- Right-hand pivot of a tilting throwing head. It also turns the dial that shows the tilt.
- Distances from the head's centre plane, outward:
  - Head: 8.08 mm hole from 28.9 to 39.4 mm. An M3 set screw meets the pivot at 31.5 mm, 3 mm off the axis.
  - Fixed arm: 8.1 mm bore from 41 to 52.6 mm, in which the pivot turns.
  - Plastic dial: hub from 53 to 82.2 mm, closed at its outer end.
- Pivot and dial go in and come out together from the outside.
- Neither dial nor head may turn on the pivot, or the reading is wrong.
- Carries half of a 0.9 kg head.
- 1,500 a year, indoors.

Head, arm and dial all fit one diameter, so the pivot is a plain 8 mm pin, 52.8 mm long. Without a shoulder it slides in from the outside with the dial already on it. Bright bar has the diameter and surface needed. The ends are only faced and chamfered by 0.5 mm. The steel is free-cutting and zinc plated.

Two flats, each 1 mm deep, stop it from turning. The inner one runs from the pin's end to 36.4 mm, and the head's set screw bears on it. The other lies from 60 to 76 mm, inside the dial's hub. The dial is moulded round the pin, so plastic fills this flat. Because the flat is closed at both ends, it also stops the dial from pulling off.

Both flats are on the same side and are milled in one set-up. The angle between head and dial then does not depend on how the pin was clamped.

CAD program (CadQuery, mm):

```python
"""Dial pin."""

import cadquery as cq

WALL = 2.5  # of the mouldings
SHAFT_D = 8
ARM_Y0 = 41
WASHER_T = 1.6
PAD_Y = ARM_Y0 - WASHER_T
DIAL_Y1 = 86
SCALE_T = 1
DIAL_FLAT = 3
DIAL_KEY = (60, 76)

DIAL_FACE = DIAL_Y1 - SCALE_T - 0.3
DIAL_PIN = (PAD_Y - 10, DIAL_FACE - WALL)
DIAL_PIN_FLATS = [(DIAL_PIN[0], PAD_Y - 3), DIAL_KEY]

(z0, z1), r = DIAL_PIN, SHAFT_D / 2
pin = (
    cq.Workplane("XY", origin=(0, 0, z0))
    .circle(r)
    .extrude(z1 - z0)
    .faces("<Z or >Z")
    .edges()
    .chamfer(0.5)
)
for f0, f1 in DIAL_PIN_FLATS:
    pin = pin.cut(
        cq.Workplane("XY", origin=(-r, -r, f0)).box(r - DIAL_FLAT, 2 * r, f1 - f0, centered=False)
    )

result = pin
```
